Top ring of a robot's floating drum: it closes the base, holds the range sensors and is the widest skin that meets a wall.
- Heights from the floor, radii from the robot's axis. The whole drum moves 8 mm fore and aft.
- Carried by four pillars with M4 threads, heads at (±190, ±110), height 186.
- Below: a shell of outside radius 250, rim at 153.5, with a rebate 3 deep inside radius 248.35. That shell is in two halves, which must draw off sideways, one forward and one backward.
- Fixed inside: a translucent disc with its foot at radius 204 from height 186, and a brim of radius 230 whose underside is at 203.5.
- Five sensors at height 177, at 0, 40, 150, 210 and 320 degrees from the front. Each has two 16 mm barrels, 26 apart.
- Drips from the brim must not run inward.
- 1,000 a year.

The ring has to pass under the brim and still reach pillars that stand inside it, so the section is a hook: skin up from 154, roof at 202, then down to a flange at 186 to 189.5. The roof leaves 1.5 mm under the brim and falls 1 mm outward, which sheds drips that land outside its crest. That crest lies at radius 228, and at full stroke it stands at 236 on one side: from a brim of radius 230, drips there would fall 6 mm inside it and run into the base. The crest can't move inward far enough, for the pillars' screws stand at radius 219.5. So I ask the disc's designer for a brim of radius 238, at the same height: its drips fall 2 mm outside the crest at full stroke. On the other side the ring's skin then stands at 242, still 4 mm outside the brim. Until the disc has that brim, drips still run inward at full stroke, so the ring isn't made before then. The flange's bore is 214 in radius, 2 mm clear of the disc's foot at full stroke.

I mould it in ABS with 3.5 mm walls, through two gates, and paint it. A lip 1.65 thick hangs 3 mm below the seam, inside the shell's rebate, so that the shell can be pulled away from it.

The ten sensor holes, 16.2 in diameter, look outward across the mould's pull. Drilling them in a jig saves five slides. Four 4.5 mm holes in the flange take the screws.

CAD program (CadQuery, mm):

```python
"""Collar."""

import math
import cadquery as cq

WALL = 3.5
INSIDE_R = WALL / 2  # where two walls of a shell meet
LIP = 1.65
LAP = 3
BASE_R = 250
SEAM_Z = 154
DECK_TOP, SLOT_Z, COLLAR_BORE_R = 186, 202, 214
COLLAR = [(BASE_R, SEAM_Z), (249.5, 196, 5), (244, SLOT_Z - 1, 5), (226, SLOT_Z, 2), (225, DECK_TOP + WALL, INSIDE_R), (COLLAR_BORE_R, DECK_TOP + WALL)]  # its top sheds drips outward
COLLAR_SCREW = (190, 110)
SONAR_Z = 177
SONAR_HOLE = 16.2
SONAR_PITCH = 26
SONAR_ANGLES = (-40, 0, 40, 150, 210)  # from the front
CLEAR = {3: 3.4, 4: 4.5, 5: 5.5, 6: 6.6}  # clearance holes, ISO 273


def sin(degrees):
    return math.sin(math.radians(degrees))


def cos(degrees):
    return math.cos(math.radians(degrees))


def corners_of(x, y):
    return [(-x, -y), (x, -y), (x, y), (-x, y)]


def facing(angle, radius, z):
    """A plane on the round body, so many degrees from the front: its normal points outward, its y up."""
    return cq.Plane((radius * sin(angle), -radius * cos(angle), z), (cos(angle), sin(angle), 0), (sin(angle), -cos(angle), 0))


def outline(corners):
    """A sketch through corners (x, y) or (x, y, blend radius)."""
    points = [c[:2] for c in corners]
    sketch = cq.Sketch().polygon([*points, points[0]])
    for x, y, *blend in corners:
        if blend and blend[0] > 0:
            sketch = sketch.vertices(cq.selectors.NearestToPointSelector((x, y, 0))).fillet(blend[0]).reset()
    return sketch


def inset(corners, depth, least=0.5):
    """The same run of corners, moved to its left by depth."""
    ways = [(cq.Vector(b[:2]) - cq.Vector(a[:2])).normalized() for a, b in zip(corners, corners[1:])]
    moved = []
    for corner, a, b in zip(corners, [ways[0], *ways], [*ways, ways[-1]]):
        spot = cq.Vector(corner[:2]) + cq.Vector(-a.y - b.y, a.x + b.x) * (depth / (1 + a.dot(b)))
        blend = max(corner[2] - math.copysign(1, a.cross(b).z) * depth, least) if len(corner) > 2 else 0
        moved.append((spot.x, spot.y, blend))
    return moved


def wall_line(corners, depth, least=0.5):
    """The inside of a shell's wall, with no blend under least: an upright end keeps its height, so that rims are flat."""
    line = inset(corners, depth, least)
    for end, near in ((0, 1), (-1, -2)):
        run, rise = (corners[near][k] - corners[end][k] for k in (0, 1))
        if abs(rise) > abs(run):
            line[end] = (line[end][0] + (corners[end][1] - line[end][1]) * run / rise, corners[end][1])
    return line


def turned(corners):
    return cq.Workplane("XZ").placeSketch(outline(corners)).revolve(360, (0, 0, 0), (0, 1, 0))


def shell(corners, wall, least=0.5):
    return turned(corners + wall_line(corners, wall, least)[::-1])


def ring(inner, outer, z0, z1):
    return cq.Workplane("XY", origin=(0, 0, z0)).circle(outer).circle(inner).extrude(z1 - z0)


def bores(spots, d, z0, z1, plane="XY"):
    """Round pins, to be cut from a part as holes."""
    return cq.Workplane(plane).workplane(offset=z0).pushPoints(spots).circle(d / 2).extrude(z1 - z0)


def lap_lip(radius, z, way):
    """The inner half of a wall of that outer radius, standing on past its rim."""
    return ring(radius - WALL, radius - WALL + LIP, *sorted((z - way * 0.5, z + way * LAP)))


COLLAR_SPOTS = corners_of(*COLLAR_SCREW)
SONAR_SPOTS = [(side * SONAR_PITCH / 2, 0) for side in (-1, 1)]

collar = (
    shell(COLLAR, WALL)
    .union(lap_lip(BASE_R, SEAM_Z, -1))
    .cut(bores(COLLAR_SPOTS, CLEAR[4], DECK_TOP, DECK_TOP + WALL))
)
for angle in SONAR_ANGLES:
    collar = collar.cut(bores(SONAR_SPOTS, SONAR_HOLE, -8, 1, facing(angle, BASE_R, SONAR_Z)))

result = collar
```
